- Job: on a container carrier, a rocking beam shares the load between two axles. This part ends the beam's swing at 5° and carries it when a tyre is flat.
- Datum: x from the vehicle's centre plane, z from the ground, lengthwise distances from the beam's pivot.
- Frame girder: web's outer face at x 381, web 12 thick. Flanges reach x 500; the upper one's underside is at z 1,525, and the lower one lies from z 1,145 to 1,165.
- Beam: two plates between x 550 and 650, pivot at z 1,345. At 5° its lower edge is at z 1,185 at a distance of 616, and rises further out.
- Load: the pivot's 218 kN moves to the far axle, 830 away, so the stop sees 218 x 830 / 616 = 294 kN downward.
- A steered tyre passes outside x 700.
- Wet, salty surroundings.
- 800 a year.

The load lands about 100 mm outside the girder's flange, so the part is a rib that wraps round the lower flange. It is welded to the web and both flanges, and a leg runs back under the flange as far as the web.

It is flame cut from 60 mm S355 plate. At x 540 the nose is 135 deep. With the load's centre at x 600, bending is 294 kN x 60 mm = 17.6 kN·m, or 97 MPa.

The weakest place is further in, under the flange. The load pries the leg's inner end up against the web, at x 375, about the 39 mm wide neck beside the flange, at x 520.5: 294 x 79.5 / 145.5 = 161 kN. The neck is then pulled with 455 kN, or 194 MPa. The leg is bent by 161 kN x 126 mm = 20.2 kN·m at x 501, and by 161 kN x 85 mm = 13.7 kN·m at x 460. If its underside ran straight from the web to the nose's root, it would be only 79 and 64 deep there, with 321 and 333 MPa, while S355 of this thickness yields at 335. So the underside is down at z 1,050 from x 460 outward. The leg is then 94 deep, with 229 MPa at the flange's edge and 155 at x 460. Further in, where it tapers, it sees 167 at most.

These sums take the load at mid-thickness. But at full swing the beam's lower edge slopes by 5°. On a level top it would land on the edge nearest the pivot, 30 mm off the middle. That would add 294 kN x 30 mm = 8.8 kN·m. The neck alone would be bent by it with 377 MPa, on top of the 194: 571 in all, against the 335.

So the nose's top is milled to the beam's slope, from z 1,185 at a distance of 616 to z 1,190 at 676, and the beam bears on the whole thickness. The ribs on either side of a pivot are therefore of opposite hand, 400 a year of each. Their blanks are alike, and the top's low edge goes toward the pivot. The model below is the rib to the left of the pivot, seen from the vehicle's side.

The nose ends at x 670, which covers both beam plates and stays clear of the tyre. Above the nose the rib's edge stands at x 540, 10 mm from the inner plate. An 8 mm radius eases the corner where nose and rib meet. The corners at the girder's own seams are cut back 20 mm.

CAD program (FreeCAD, mm):

```python
"""Equaliser stop. A rib between the flanges that wraps round the lower one; its nose lies under the equaliser. X runs outward from the vehicle's centre plane, Y up from the ground; Z is 0 at mid-thickness, 646 from the beam's pivot, and runs away from it. This rib stands to the left of the pivot, seen from the vehicle's side; the one to the right is its mirror image."""

import FreeCAD as App
import Part
from FreeCAD import Vector

DECK, BELLY = 1545, 1145  # top and bottom of the spine
GIRDER_X, FLANGE_W, FLANGE_T, WEB_T = 375, 250, 20, 12
SPINE = GIRDER_X + FLANGE_W / 2
WEB_Z = (DECK + BELLY) / 2
WEB_IN, WEB_OUT = GIRDER_X - WEB_T / 2, GIRDER_X + WEB_T / 2
STOP_T, STOP_Z, STOP_NECK, STOP_NOSE, STOP_DEPTH = 60, 1185, 540, 670, 135  # takes a bogie's load on a flat tyre
STOP_RISE = 5.25  # of the nose's top across the thickness: the beam's 5 degrees at full swing
LEG_X = 460  # from here outward the leg has its full depth


def outline(*points):
    return Part.Face(Part.makePolygon([Vector(*p) for p in points + points[:1]]))


top, floor, heel = DECK - FLANGE_T, BELLY + FLANGE_T, BELLY - 1
crest = STOP_Z + STOP_RISE
profile = outline((WEB_OUT, floor + 20), (WEB_OUT + 20, floor), (SPINE + 1, floor), (SPINE + 1, heel), (WEB_IN, heel), (WEB_IN, heel - 30),
                  (LEG_X, STOP_Z - STOP_DEPTH), (STOP_NECK, STOP_Z - STOP_DEPTH), (STOP_NOSE, STOP_Z - STOP_DEPTH / 2), (STOP_NOSE, crest), (STOP_NECK, crest), (STOP_NECK, WEB_Z),
                  (SPINE - 10, top), (WEB_OUT + 20, top), (WEB_OUT, top - 20))
profile.translate(Vector(0, 0, -STOP_T / 2))
stop = profile.extrude(Vector(0, 0, STOP_T))

# milled off the nose's top
wedge = outline((STOP_NECK, STOP_Z, -STOP_T / 2), (STOP_NECK, crest, STOP_T / 2), (STOP_NECK, crest, -STOP_T / 2))
stop = stop.cut(wedge.extrude(Vector(STOP_NOSE - STOP_NECK, 0, 0))).removeSplitter()

corner = Vector(STOP_NECK, STOP_Z + STOP_RISE / 2, 0)
stop = stop.makeFillet(8, [e for e in stop.Edges if e.CenterOfMass.distanceToPoint(corner) < 0.01])

result = stop
Part.show(result)
```
